- Beam under the deck of a roof curb, along the rear edge of two duct openings. It spans 1119.2 mm between end rails and is welded to them.
- Datum: rear face of the deck pan's front lip, and the pan's underside. The lip hangs 14.5 mm below that underside and is welded to the beam. The pan covers the beam and runs about 290 mm back from the datum.
- The unit presses foam tape on the pan's front edge with 272 N, spread along the span. Two cross members add 49 N each, 161 mm either side of mid-span.
- The tape is squeezed by only 2.1 mm and must stay airtight: sag under 1.8 mm at mid-span.
- Sheltered outdoor air. 500 a year.

Sag governs here, not strength. I fold a channel from 1.5 mm galvanised steel: a 16 mm front lip to weld behind the pan's lip, a 44 mm web under the pan, and a 44 mm rear leg for stiffness. The leg stands well back from the openings.

This gives I = 26,600 mm⁴. The spread load sags the beam 0.9 mm and the cross members add 0.5 mm, so 1.4 mm in all, leaving the tape some squeeze. With a 25 mm rear leg I falls to about 6,100 mm⁴ and the sag rises to some 6 mm, which would open the seal.

The moment is 272 x 1119/8 + 49 x 398 = 57,600 N·mm, or 72 MPa at the leg's edge.

Laser cutting and two bends need no tooling of their own.

The model, in CadQuery:

```python
"""Long support."""

import cadquery as cq

INCH = 25.4
LENGTH = 44.0625 * INCH
SHEET = 1.5
DECK_LIP = 16  # on the pans and the long support; deep enough to weld the cross supports to
LONG_SUPPORT_W = LONG_SUPPORT_H = 1.75 * INCH  # its web lies well back under the pan and keeps the gasket squeezed at mid-span
BEND = 2 * SHEET  # outside radius

result = (
    cq.Workplane("YZ", origin=(-LENGTH / 2, 0, 0))
    # outside of the section
    .moveTo(0, -DECK_LIP)
    .lineTo(0, -BEND)
    .tangentArcPoint((BEND, 0), relative=False)
    .lineTo(LONG_SUPPORT_W - BEND, 0)
    .tangentArcPoint((LONG_SUPPORT_W, -BEND), relative=False)
    .lineTo(LONG_SUPPORT_W, -LONG_SUPPORT_H)
    # and back along the inside
    .lineTo(LONG_SUPPORT_W - SHEET, -LONG_SUPPORT_H)
    .lineTo(LONG_SUPPORT_W - SHEET, -BEND)
    .tangentArcPoint((LONG_SUPPORT_W - BEND, -SHEET), relative=False)
    .lineTo(BEND, -SHEET)
    .tangentArcPoint((SHEET, -BEND), relative=False)
    .lineTo(SHEET, -DECK_LIP)
    .close()
    .extrude(LENGTH)
)
```
